Background: a shut, uncooled servo motor works under a robot's heat cover, where its body may reach 90 °C. This part joins its two end shields and carries the winding.

- Datum: the front shield's rear face. The rear shield sits at 193 and is 180 round.
- Both shields have 155 spigots, 6 long in front and 4 at the rear, and four 6.6 holes on a 169 circle, the first at 22.5°.
- Stator: steel, 155.09 across, from 24 to 164, with a 6 mm locating hole in its middle. Its winding heads are 141 across.
- Peak torque 95 N m.
- Two sockets, M25 and M16, at right angles, centred at 175. The larger has a 44 hexagon collar.
- The front shield is 180 square. Its mounting screws, with 24 mm washers on a 215 circle at the corners, are reached from behind.
- Our finishing bar reaches 145 deep.
- 900 a year.

Heat has to leave through the wall, so it is aluminium in close contact with the stator. A constant outside suits a length of extruded 6063, bored and drilled afterwards.

The section is an octagon, 180 across flats. Its flats are 75 wide and seat the sockets. It also stays 5 mm clear of the washers at the shield's corners, and its own corners have room for the four M6 threads at each end.

The flats end 18 mm behind the sockets' centres, so the larger collar overhangs the rear end by 4 mm, and by 7 at a corner. Its seal must therefore lie within 36 mm. At 180 round, the rear shield's rim comes level with the flat and could hold the collar off it, the more so as an extruded flat may lie some 0.7 mm low. The shield's designer is therefore asked to turn the rim down to 178. That puts it 1 mm below the flat, and leaves 1.2 mm of wall outside the shield's screw holes.

The stator is shrunk into a 155 bore against a shoulder of 147. Aluminium outgrows steel by about 0.0017 mm per kelvin on this diameter, so the 0.09 grip is gone after some 53 K. At 90 °C a 6 mm dowel through the wall must take the torque: 95 / 0.0775 = 1.2 kN, or 43 MPa in shear.

The last 24 mm before the shoulder lie beyond the finishing bar, so they are undercut to 155.6.

The model, in CadQuery:

```python
"""Large motor housing. z runs back from the front shield's front face, so the brief's datum lies at z = 20."""

from math import ceil, radians, sqrt, tan
import cadquery as cq

PITCH = {3: 0.5, 4: 0.7, 5: 0.8, 6: 1, 8: 1.25, 10: 1.5, 12: 1.75, 16: 2, 20: 2.5}
TAP_DRILL = {3: 2.5, 4: 3.3, 5: 4.2, 6: 5, 8: 6.8, 10: 8.5, 12: 10.2, 16: 14, 20: 17.5}
LEAD = 0.6                          # lead-in chamfer
LARGE_POWER, SIGNAL = 25, 16        # the sockets' threads
SQUARE, FLANGE, HOUSING = 180, 20, 193
FRONT_BEARING, SEAL = 17, 7         # widths
STATOR, STACK, RELIEF = 155, (44, 184), 24
TIE_D, TIE_COUNT, TIE_PCD, TIE_START = 6, 4, 169, 22.5
SHOULDER, UNDERCUT, PIN, PINNED = 8, 0.6, 6, 4  # shrunk in against a shoulder; a dowel through the wall holds it however warm the housing gets
BOSS = SEAL + 2 + FRONT_BEARING     # the front bearing's back
BACK = FLANGE + HOUSING             # the housing's back
SOCKETS = BACK - 5 - ceil(LARGE_POWER / 2)


def tapped(d, engaged):
    """A blind thread for a screw that goes in so far, with the rest of its tap hole."""
    thread = ceil(engaged + 2 * PITCH[d])
    r, depth = TAP_DRILL[d] / 2, thread + ceil(2 * PITCH[d])
    return (
        cq.Workplane("XZ")
        .polyline([(0, 0), (d / 2, 0), (d / 2, -thread), (r, -thread), (r, -depth), (0, -depth - r * tan(radians(20)))])
        .close()
        .revolve(360, (0, 0), (0, 1))
        .val()
    )


def make_motor_housing():
    """A length of extruded section."""
    housing = (
        cq.Workplane("XY", origin=(0, 0, FLANGE))
        .rect(SQUARE, SQUARE)
        .extrude(HOUSING)
        .edges("|Z")
        .chamfer(SQUARE * (1 - 1 / sqrt(2)))  # to a regular octagon
    )

    # The stator's bore, with its shoulder and relief
    r = STATOR / 2
    shoulder = r - SHOULDER / 2
    relief = r + UNDERCUT / 2
    bore = (
        cq.Workplane("XZ")
        .polyline([
            (0, FLANGE), (r + LEAD, FLANGE), (r, FLANGE + LEAD), (r, BOSS + 1),
            (shoulder, BOSS + 1), (shoulder, STACK[0]),
            (relief, STACK[0]), (relief, STACK[0] + RELIEF), (r, STACK[0] + RELIEF),
            (r, BACK - LEAD), (r + LEAD, BACK), (0, BACK),
        ])
        .close()
        .revolve(360, (0, 0), (0, 1))
    )
    pin = cq.Workplane("YZ", origin=(PINNED - r, 0, sum(STACK) / 2)).circle(PIN / 2).extrude(-20)
    housing = housing.cut(bore).cut(pin)

    # Tie screws at both ends
    thread = tapped(TIE_D, TIE_D + 7)
    for z, tool in ((BACK, thread), (FLANGE, thread.mirror("XY"))):
        ties = (
            cq.Workplane("XY", origin=(0, 0, z))
            .polarArray(TIE_PCD / 2, TIE_START, 360, TIE_COUNT)
            .eachpoint(lambda at: tool.moved(at), useLocalCoordinates=True)
        )
        housing = housing.cut(ties)

    # Power and signal, on two flats of the housing
    power = cq.Workplane("YZ", origin=(SQUARE / 2, 0, SOCKETS)).circle(LARGE_POWER / 2).extrude(-20)
    signal = cq.Workplane("XZ", origin=(0, SQUARE / 2, SOCKETS)).circle(SIGNAL / 2).extrude(20)
    return housing.cut(power).cut(signal)


result = make_motor_housing()
```
